This is the upper half of the right side member in a washing carriage's frame. It joins the upper cross beam to a lower half that is already fixed. Quantity: 40 a year.

Datum: the outer bottom corner line; y uphill from mid-frame, distances inward and upward from the corner.

- Nests inside the lower half, a 2 mm angle with legs 20 wide that ends at y = 100. Overlap mid-frame by at least 50 each way.
- Upper beam, y = 170 to 190, its top 2 below the corner; a 2 mm packer fills the step. A 3 mm pin 14.5 in and an M4 screw 6.5 in, both at y = 180.
- A deck lies on top, with M3 screws 10 in. At y = 60 the thread is in the lower half; at y = 150 this part provides it.
- M3 screws through the side, 10 up: y = 8.5, 19.5, 62, 78.
- M8 charging socket: y = 120, 12 up.
- Load: 50 N at mid-frame, over a 360 span. Spray.

A part that nests in an angle and carries a deck is best an angle itself. I use 20 x 20 x 2 stock in 6063-T6, sawn, drilled in a jig and anodised.

It runs from y = -56 to 190: flush with the beam's outer edge at the top, and 56 mm past mid-frame at the bottom. The two halves overlap by 156 mm, so the wall is double where bending peaks. There, 50 x 360 / 4 = 4,500 N mm on one angle alone, about 200 mm³, gives 22 MPa.

The flat leg has a 3.2 mm hole for the pin, which locates the frame, and a 4.5 mm hole for the screw that clamps it. At y = 60 a 3.4 mm hole lets the deck screw through. At y = 150 the lower half has ended, so a 4.2 mm hole takes a clinch nut. The upright has four 3.4 mm holes and one of 8.2 mm for the socket.

The part in CadQuery (millimetres):

```python
"""Right upper angle."""

import cadquery as cq

BEAM = 20
BEAM_Y = 180
BEAM_Z = 66  # its middle
BEAM_TOP = BEAM_Z + BEAM / 2
ANGLE, ANGLE_T, ANGLE_X = 20, 2, 128  # ANGLE_X: the side members' outer faces
UPPER_ANGLE_Y = (-56, 190)
ANGLE_SCREW_X, ANGLE_SCREW_Z = 116, 88
CORNER_PIN_X, CORNER_SCREW_X = 111.5, 119.5
FRAME_PIN_CLEAR = 3.2
M3_CLEAR = 3.4
M4_CLEAR = 4.5
CLINCH_HOLE = 4.2
DECK_SCREW_Y = (60, 150)
POST_Y = 14
POST_SCREWS = 11
JACK_Y = 120
JACK_Z = 90
JACK_HOLE = 8.2
HANGER_Y = (-80, 70)
HANGER_SCREWS = 16
SIDES = (-1, 1)


def angle_section(leg, wall):
    return [(0, 0), (leg, 0), (leg, wall), (wall, wall), (wall, leg), (0, leg)]


def angle_holes():
    """(x, y, diameter) of the holes in the flat leg and (y, z, diameter) of those in the upright leg."""
    nest = ANGLE_T
    flat = [
        (ANGLE_SCREW_X, DECK_SCREW_Y[0], M3_CLEAR),
        (ANGLE_SCREW_X, DECK_SCREW_Y[1], CLINCH_HOLE),
        (CORNER_PIN_X, BEAM_Y, FRAME_PIN_CLEAR),
        (CORNER_SCREW_X, BEAM_Y, M4_CLEAR),
    ]
    upright = [(HANGER_Y[1] + s * HANGER_SCREWS / 2, ANGLE_SCREW_Z, M3_CLEAR) for s in SIDES]
    upright += [(POST_Y + s * POST_SCREWS / 2, ANGLE_SCREW_Z, M3_CLEAR) for s in SIDES]
    upright += [(JACK_Y, JACK_Z, JACK_HOLE)]
    return ([(x - ANGLE_X + nest, y, d) for x, y, d in flat],
            [(y, z - BEAM_TOP - nest, d) for y, z, d in upright])


y0, y1 = UPPER_ANGLE_Y
part = (
    cq.Workplane("XZ")
    .workplane(offset=-y1)
    .polyline([(-x, z) for x, z in angle_section(ANGLE, ANGLE_T)])
    .close()
    .extrude(y1 - y0)
)

flat, upright = angle_holes()
for x, y, d in flat:
    part = part.cut(cq.Workplane("XY").center(x, y).circle(d / 2).extrude(ANGLE_T))
for y, z, d in upright:
    part = part.cut(cq.Workplane("YZ").center(y, z).circle(d / 2).extrude(-ANGLE_T))

result = part
```
